The nose and tail arms of a spraying drone each need a seat between two frame plates. Measure y outward along the arm's axis, x across and z up, square to it.
- The plates lie at z = ±32.5; the upper one ends at y = 89. Both have 5.5 mm holes at x = −34, 0 and 34, y = 74, and a 5 mm pin hole at x = 0, y = 64.
- A stub tube, 49.9 outside and 42 inside, ends at y = 58, with 5.1 mm holes above and below at y = 74. Leads enter it from behind.
- Above the upper plate, from y = 92 to 100, the seat must fill a canopy's opening to within 3 mm. The opening is 89 wide at the top, with 14 mm corners, and reaches z = 52.
- A 2 mm cover plate lies on the outer face, y = 100, with 3.4 mm holes at x = ±35, z = ±24.
- Full thrust is 280 N at y = 651. The yearly need is 600.

At the outer face the thrust gives 280 N × 0.551 m = 154 N m. A bonded bore of 50.05 mm, 42 deep, would carry that by bearing alone at 6 × 154,000 / (50 × 42²) = 10.5 MPa. A 2 mm lip sets the stub's depth.

The seat is a 44 mm slice of 6061 extrusion, 86 wide. Its full section rises to z = 50 with 14 mm corners, and fills the canopy's opening with about 2 mm to spare at each side and on top. Behind y = 92 the top is milled down to z = 32.5, so that the upper plate can lie on it.

Two hollows of 12 × 32 run through beside the bore and save weight; the cover plate shuts them. They leave 16.5 mm of metal above and below, enough for blind M5 threads 11 mm long. The middle screws reach the stub and keep it from turning while the bond cures.

The model, in build123d:

```python
"""Arm seat."""

import math
from typing import NamedTuple
from build123d import *

Y = Vector(0, 1, 0)
Z = Vector(0, 0, 1)
SIDES = (1, -1)
PITCH = {3: 0.5, 4: 0.7, 5: 0.8, 6: 1}  # ISO metric coarse
LEAD_IN = 0.5


def tan(degrees):
    return math.tan(math.radians(degrees))


BEAM_H = 65
FRAME_PIN_D = 5
SEAT_PIN_S = 64
SEAT_W, SEAT_FROM, SEAT_STEP, SEAT_TO, SEAT_TOP, SEAT_R = 86, 56, 92, 100, 50, 14
SEAT_SCREW_X, SEAT_SCREW_S = 34, 74
SEAT_VOID_X, SEAT_VOID_W, SEAT_VOID_H = 34, 12, 32
FACE_SCREW_X = 35
FACE_SCREW_Z = 24
STUB_D = 50
STUB_WALL = 4
STUB_BORE = STUB_D - 2 * STUB_WALL
STUB_LIP = 2


class Bore(NamedTuple):
    """A drilled hole. With a thread, d is the thread's size and depth is the tap drill's."""
    at: Vector
    along: Vector
    d: float
    depth: float
    thread: float = 0
    sink: float = 0
    reamed: bool = False
    blind: bool = False

    def seat(self, lift=0.0):
        """Where a screw's head bears, with so much work under it."""
        return Plane(self.at - self.along * lift, z_dir=-self.along).location

    def from_behind(self):
        return self._replace(at=self.at + self.along * self.depth, along=-self.along)


def plain(at, along, d, depth, **more):
    return Bore(Vector(at), Vector(along), d, depth, **more)


def tapped(at, along, size, length, blind=False):
    return Bore(Vector(at), Vector(along), size, length + 3 * PITCH[size] * blind, length, blind=blind)


def drill(bores):
    """Cuts the holes out of the part that is being built."""
    tools = []
    for b in bores:
        mouth, core = Plane(b.at, z_dir=b.along), (b.d - PITCH[b.d] if b.thread else b.d) / 2
        tools.append(Solid.make_cylinder(b.d / 2, b.thread or b.depth, mouth))
        if 0 < b.thread < b.depth:
            tools.append(Solid.make_cylinder(core, b.depth, mouth))
        if b.blind:
            tools.append(Solid.make_cone(core, 0, core * tan(31), mouth.offset(b.depth)))
        if b.sink:
            tools.append(Solid.make_cone(b.sink / 2, b.d / 2, (b.sink - b.d) / 2, mouth))
    add(tools, mode=Mode.SUBTRACT)


def outline(points, plane=Plane.XY, radius=0):
    """A sketch of a polygon, with its corners rounded."""
    with BuildSketch(plane) as sketch:
        with BuildLine():
            Polyline(*points, close=True)
        make_face()
        if radius:
            fillet(sketch.vertices(), radius)
    return sketch.sketch


def block(x, y, z, mode=Mode.ADD):
    """A box between three pairs of coordinates."""
    with Locations((sum(x) / 2, sum(y) / 2, sum(z) / 2)):
        Box(abs(x[1] - x[0]), abs(y[1] - y[0]), abs(z[1] - z[0]), mode=mode)


def rod(at, along, d, length, mode=Mode.ADD):
    add(Solid.make_cylinder(d / 2, length, Plane(at, z_dir=along)), mode=mode)


def both(points):
    """A half outline and its mirror image across x = 0."""
    return [*points, *((-x, y) for x, y in reversed(points))]


STUB_COVER = (BEAM_H - STUB_D) / 2
SEAT_D = STUB_D + 0.05
FACE_SCREWS = [(x * FACE_SCREW_X, z * FACE_SCREW_Z) for x in SIDES for z in SIDES]
SEAT_BORES = [
    *(tapped((x * SEAT_SCREW_X, SEAT_SCREW_S, side * BEAM_H / 2), -Z * side, 5, 11, blind=True) for x in SIDES for side in SIDES),
    *(tapped((0, SEAT_SCREW_S, side * BEAM_H / 2), -Z * side, 5, STUB_COVER + 1) for side in SIDES),
    *(plain((0, SEAT_PIN_S, side * BEAM_H / 2), -Z * side, FRAME_PIN_D, STUB_COVER + 1) for side in SIDES),
    *(tapped((x, SEAT_TO, z), -Y, 3, 7.5, blind=True) for x, z in FACE_SCREWS)]


def seat_outline(hole):
    with BuildSketch() as shape:
        add(outline(both([(SEAT_W / 2, -BEAM_H / 2), (SEAT_W / 2, SEAT_TOP)])))
        fillet(shape.vertices().group_by(Axis.Y)[-1], SEAT_R)
        Circle(hole / 2, mode=Mode.SUBTRACT)
    return shape.sketch


def seat_section():
    with BuildSketch() as section:
        add(seat_outline(STUB_BORE))
        with Locations((SEAT_VOID_X, 0), (-SEAT_VOID_X, 0)):
            RectangleRounded(SEAT_VOID_W, SEAT_VOID_H, 3, mode=Mode.SUBTRACT)
    return section.sketch


with BuildPart() as part:
    extrude(Plane.XZ.offset(-SEAT_FROM) * seat_section(), SEAT_TO - SEAT_FROM, dir=Y)
    block((-SEAT_W, SEAT_W), (0, SEAT_STEP), (BEAM_H / 2, SEAT_TOP), Mode.SUBTRACT)  # the upper plate lies here
    rod((0, SEAT_FROM + STUB_LIP, 0), Y, SEAT_D, SEAT_TO - SEAT_FROM, Mode.SUBTRACT)
    add(Solid.make_cone(STUB_D / 2 + LEAD_IN, STUB_D / 2, LEAD_IN, Plane((0, SEAT_TO, 0), z_dir=-Y)), mode=Mode.SUBTRACT)
    drill(SEAT_BORES)

result = part.part
```
